- Rear wall of a sheet-steel hood over a soldering robot.
- Datum: middle of the hood's lower edge; x right as seen from the front, z up.
- Welded between side walls with inner faces at x ±388.5, under a top sheet at z 926.5.
- Robot base passes below: 560 wide, up to z 121.
- Door: 586 x 622, centred at z 516, set into the wall with 2 mm of gap. Hinge screws M4 at x 308, z 266, 294, 738 and 766. Door 5 kg.
- Flat bars, welded on inside round the door, take people's push.
- Extraction spigot: 60 bore at x 140, z 161; M4 at ±45 and ±30 from it, screwed from outside only.
- Air union: M12 at x -350, z 170.
- Pressed M4 earth studs: x 317, z 516; x -372, z 180.
- Hands touch the edges. 150 a year.

With the door and the base cut out, what remains is a frame: 93 mm wide beside the door, 97 mm above it and 82 mm between door and base. The flat bars stiffen it, so 1.52 mm DC01 is enough. The open door pulls on its upper hinge with only 49 x 295 / 472 = 31 N.

The wall stays flat. It is cut by laser in one piece, 777 x 926.5 mm, with all its holes, then deburred where hands reach, welded in and powder coated.

The door's opening is 590 x 626 mm. The notch for the base is 564 mm wide, 2 mm clear at each side, so the hood can be lowered over it.

The spigot's 60 mm hole fits the strip under the door with 10 mm of metal below and 12 mm above. Its four 5.4 mm holes take pressed nuts, because the screws are reached only from outside.

CAD program (CadQuery, mm):

```python
"""Hood back."""

import cadquery as cq

BOTH = (-1, 1)

GA16 = 1.52
CLEAR = {3: 3.4, 4: 4.5, 5: 5.5, 8: 9}
CLINCH_HOLE = {3: 4.2, 4: 5.4}
EARTH_HOLE = 4
BULKHEAD_HOLE = 12.5
DECK_Z = 783
BASE_W = 560
BASE_RIM = 4
HOOD_W = 780
HOOD_D = 410
HOOD_H = 928
HOOD = (0, 230, 666)  # the middle of the front's lower edge
HOOD_IN = HOOD_W / 2 - GA16
NOTCH_W, NOTCH_H = BASE_W + 4, DECK_Z + BASE_RIM - HOOD[2]
DOOR_H = 626
DOOR_Z = 516
REAR_DOOR_W = 590
DOOR_GAP = 2
HINGE_X = (REAR_DOOR_W - DOOR_GAP) / 2
HINGE_SCREWS = [(HINGE_X + 14, DOOR_Z + s * 236 + t * 14) for s in BOTH for t in BOTH]
AIR_INLET = (-350, 170)
FUME_D = 60
FUME_PORT = (140, 161)
FUME_SCREWS = [(FUME_PORT[0] + s * 45, FUME_PORT[1] + t * 30) for s in BOTH for t in BOTH]
HOOD_EARTH = (-372, 180)
WALL_EARTH = (REAR_DOOR_W / 2 + 22, DOOR_Z)

door_opening = (
    cq.Workplane("XZ", origin=(0, HOOD_D, DOOR_Z))
    .rect(REAR_DOOR_W, DOOR_H)
    .extrude(GA16)
    .edges("|Y")
    .fillet(GA16)
)

back = (
    cq.Workplane("XZ", origin=(0, HOOD_D, 0))
    .polyline([
        (NOTCH_W / 2, NOTCH_H),
        (NOTCH_W / 2, 0),
        (HOOD_IN, 0),
        (HOOD_IN, HOOD_H - GA16),
        (-HOOD_IN, HOOD_H - GA16),
        (-HOOD_IN, 0),
        (-NOTCH_W / 2, 0),
        (-NOTCH_W / 2, NOTCH_H),
    ])
    .close()
    .extrude(GA16)
    .cut(door_opening)
    # The holes for the fixed leaves of the door's hinges
    .pushPoints(HINGE_SCREWS)
    .circle(CLEAR[4] / 2)
    .cutBlind(GA16)
    .pushPoints([AIR_INLET])
    .circle(BULKHEAD_HOLE / 2)
    .cutBlind(GA16)
    # Holes for pressed earth studs
    .pushPoints([WALL_EARTH, HOOD_EARTH])
    .circle(EARTH_HOLE / 2)
    .cutBlind(GA16)
    .pushPoints([FUME_PORT])
    .circle(FUME_D / 2)
    .cutBlind(GA16)
    .pushPoints(FUME_SCREWS)
    .circle(CLINCH_HOLE[4] / 2)
    .cutBlind(GA16)
)

result = back
```
